- Carries one levelling bolt inside the sheet-steel base of a panel saw and passes the machine's weight into it.
- Datum is the top of the base's floor plate, 3 mm thick and 91 mm above the workshop floor. The bolt passes it in an 18 mm hole.
- The inside of an upright steel wall is 40 mm from the bolt's axis. At the front feet a second wall is 52 mm to one side.
- Bolt: M16 x 130, head up, its tip 3 mm above the workshop floor. A locknut 14.8 mm high goes under the head, so 27 mm of height is left above the floor plate, to be shared with the levelling travel.
- Load: 740 kg of saw and a 90 kg board. On an uneven floor two feet carry it all: 830 x 9.81 / 2 = 4.1 kN.
- Yearly need: 1,200.

The floor plate is only 3 mm thick and can't hold a thread for 4.1 kN, so a thick block takes the bolt and is welded to both floor and wall. It is a 60 x 80 mm piece of S235, laser-cut from 20 mm plate. The M16 thread is tapped after welding, so the heat can't distort it.

The bolt sits in the middle, so the 80 mm side just reaches the wall. If the wall carried everything alone, the bending stress there would be 4,100 N x 40 mm / (60 x 20² / 6) = 41 MPa.

A thickness of 20 mm gives a thread 1.25 times the bolt's diameter. This steadies a bolt that stands out 88 mm below the tab. It also leaves 7 mm between locknut and bolt head for raising the machine; a 27 mm tab would leave none.

The model, in build123d:

```python
"""Levelling tab."""

from functools import cache
from build123d import *

def both(half, middle=0):
    return middle - half, middle + half


TAB_T = 20
CUT = Mode.SUBTRACT


def frame(u0, u1, v0, v1, r=0, mode=Mode.ADD):
    """Sketch: a rectangle between its sides."""
    with Locations(((u0 + u1) / 2, (v0 + v1) / 2)):
        if r:
            RectangleRounded(u1 - u0, v1 - v0, r, mode=mode)
        else:
            Rectangle(u1 - u0, v1 - v0, mode=mode)


def discs(points, d, mode=Mode.ADD):
    with Locations(*points):
        Circle(d / 2, mode=mode)


def holes(points, d):
    discs(points, d, CUT)


def plate(length, width, t, points=(), d=0, r=0, *more):
    """A flat rectangle with holes; more holds further pairs of points and diameter."""
    with BuildPart() as p:
        with BuildSketch():
            frame(*both(length / 2), *both(width / 2), r)
            for pattern in [(points, d)] * bool(points) + list(more):
                holes(*pattern)
        extrude(amount=t)
    return p.part


@cache
def make_levelling_tab():
    return plate(60, 80, TAB_T, [(0, 0)], 16)


result = make_levelling_tab()
```
